A tracked field robot carries two slide-in packs, one on each side of an upright metal plate structure. Each pack's inner end needs a cushion against its plate.

- The pack's end face is 66 × 52 mm. With the pack home, 3 mm remain between it and the plate.
- A connector nose of 15.8 × 8 mm stands through the plate into the pack. Its centre lies 8 mm above the middle of the end face and 12 mm to one side: to the right on one pack, to the left on the other.
- The plate's opening for the nose is 17 × 9 mm, and the connector floats a little in it.
- The heavier pack weighs 1.45 kg. A spring-soft pad at its far end keeps it pushed home.
- The robot drives over stairs and rubble, in dust.
- Four a year.

The pad has to keep a hard case off a metal plate and leave a floating connector alone. Foam sheet of 3 mm fills the gap exactly, and is cut to the pack's own outline of 66 × 52 mm, so that the end face bears on it all round the nose.

The window is 24 × 16 mm, centred on the nose. That leaves about 4 mm all round it, and 3.5 mm beyond the plate's opening, so the foam can't creep into the contacts when it is squeezed. A rim of at least 9 mm remains, which is enough to handle and glue.

The two sides need mirrored windows. The pad is flat and alike on both faces, so one shape serves both: the left one is simply turned over. Cutting from sheet needs no tool worth paying for at four pieces a year.

The part in FreeCAD (millimetres):

```python
"""End pad. Keeps the battery off the upright plate; the connector passes through the window. The left one is turned over."""

import FreeCAD as App
import Part
from FreeCAD import Vector

BATTERY, LINER_T, PAD_WINDOW = (182, 66, 52), 3, (24, 16)
PACK_SOCKET = {"right": (12, 8), "left": (-12, 8)}  # off centre, so that each pack mates in its own bay only, and one way up


def rounded_plate(length, width, radius, x=0, y=0):
    """Plate of the liner's thickness, centred on x, y, with rounded upright edges."""
    plate = Part.makeBox(length, width, LINER_T, Vector(x - length / 2, y - width / 2, 0))
    upright = [e for e in plate.Edges if e.BoundBox.ZLength > LINER_T / 2]
    return plate.makeFillet(radius, upright)


pad = rounded_plate(BATTERY[1], BATTERY[2], 3)
window = rounded_plate(*PAD_WINDOW, 4, *PACK_SOCKET["right"])

result = pad.cut(window)
Part.show(result)
```
